- A graphite spout pours copper at about 1,200 °C from a tilting furnace. This part carries it on the steel deck and keeps its heat from the deck and from a laminate tie bolted underneath.
- Datum: the deck's top, its middle line, and the body's front face (y = 0, positive to the rear).
- The spout weighs under 15 kg. Its flat foot lies 10 mm above the deck from y = 32 to 150 mm, where it steps down to the deck. Forward of y = 32 mm its underside rises at 39°.
- Two steel brackets hold the spout from the sides. Their feet stand on this part, from x = ±87 to ±142 mm and y = 15 to 115 mm. Their M8 bolts pass through to the deck at x = ±110 mm, y = 40.6 and 89.4 mm.
- The deck has M10 threads at x = ±22 and ±66 mm, y = 19 mm.
- A 6 mm thick steel ring lies on the deck to both sides. Its edges run 3 mm outside two lines that meet at y = 355 mm, each 27° from the middle line.
- 60 a year.

The plate has to stand a hot spout above and bolt pressure at the same time. Rigid mica board does both, and insulates far better than a steel packing would. It must be phlogopite, which stands about 700 °C for long and 900 °C for short spells: in a pour the graphite's foot can pass the 500 °C or so that muscovite stands. Whether the foot stays under 900 °C has to be measured in the first pours. The board is sawn with a carbide or diamond blade, then drilled and countersunk.

Its 10 mm thickness brings the spout's foot to the right height. The rear edge is at y = 150 mm, where the spout steps down behind it.

In front it is 300 mm wide, to reach under the brackets. From about y = 61 mm its sides follow the 27° lines and narrow to 209 mm at the rear, which keeps it 3 mm clear of the ring. There the brackets' feet overhang it by up to 20 mm, 4 mm above the ring.

Four M10 screws hold it to the deck. They sit under the spout's rising chin, with only about 10 mm of height above them, so they are countersunk. The heads go 6.2 mm deep and leave 3.8 mm of board beneath. Four 9 mm holes let the bracket bolts through.

CAD program (OpenSCAD, mm):

```openscad
// Spout plate. x and y are the brief's; z is measured from the floor, and the deck's top lies at z = 808.

$fn = 96;

BODY_DEEP = 710;
BODY_Z = [245, 798];
POT_Y = BODY_DEEP / 2;
DECK_T = 10;
SLIT_ANGLE = 27;
DECK_Z = BODY_Z[1] + DECK_T;
MOUTH_RING_PCD = 575;
SPOUT_PLATE = [150, 5, 150];  // half width, front, rear
SPOUT_PLATE_T = 10;
SPOUT_SCREW_Y = 19;
SPOUT_SCREW_PITCH = 44;
SPOUT_SCREWS = 4;
SPOUT_SCREW_D = 10;
SPOUT_Z = DECK_Z + SPOUT_PLATE_T;
BRACKET_Y = [15, 115];
YOKES = 8;
CLEAR_8 = 9;
CLEAR_10 = 11;
eps = 0.01;

// Each bracket's rear bolt lies on a circle about [0, POT_Y]; its front bolt mirrors it about the bracket's middle.
STAY_TOPS = [for (k = [5, 6]) let (a = (k + 0.5) * 360 / YOKES)
    [MOUTH_RING_PCD / 2 * cos(a), POT_Y + MOUTH_RING_PCD / 2 * sin(a)]];
BRACKET_BOLTS = [for (p = STAY_TOPS, y = [p[1], BRACKET_Y[0] + BRACKET_Y[1] - p[1]]) [p[0], y]];
SPOUT_PLATE_SCREWS = [for (k = [0 : SPOUT_SCREWS - 1])
    [(k - (SPOUT_SCREWS - 1) / 2) * SPOUT_SCREW_PITCH, SPOUT_SCREW_Y]];

// A hole down through the plate from its top face.
module drill(diameter) {
    translate([0, 0, -SPOUT_PLATE_T - eps])
        cylinder(d = diameter, h = SPOUT_PLATE_T + 2 * eps);
}

module countersink(d, clear) {
    drill(clear);
    // 45 degree flank, carried on past the top face
    translate([0, 0, -0.62 * d])
        cylinder(r1 = d / 2, r2 = 1.12 * d + eps, h = 0.62 * d + eps);
}

// The wedge between the two 27 degree lines.
module spout_sector() {
    reach = (POT_Y + 10) * tan(SLIT_ANGLE);
    polygon([[0, POT_Y], [-reach, -10], [reach, -10]]);
}

module plate_outline() {
    half = SPOUT_PLATE[0];
    front = SPOUT_PLATE[1];
    rear = SPOUT_PLATE[2];
    intersection() {
        translate([-half, front]) square([2 * half, rear - front]);
        spout_sector();
    }
}

difference() {
    translate([0, 0, DECK_Z])
        linear_extrude(SPOUT_PLATE_T) plate_outline();

    for (p = BRACKET_BOLTS)
        translate([p[0], p[1], SPOUT_Z]) drill(CLEAR_8);

    for (p = SPOUT_PLATE_SCREWS)
        translate([p[0], p[1], SPOUT_Z]) countersink(SPOUT_SCREW_D, CLEAR_10);
}
```
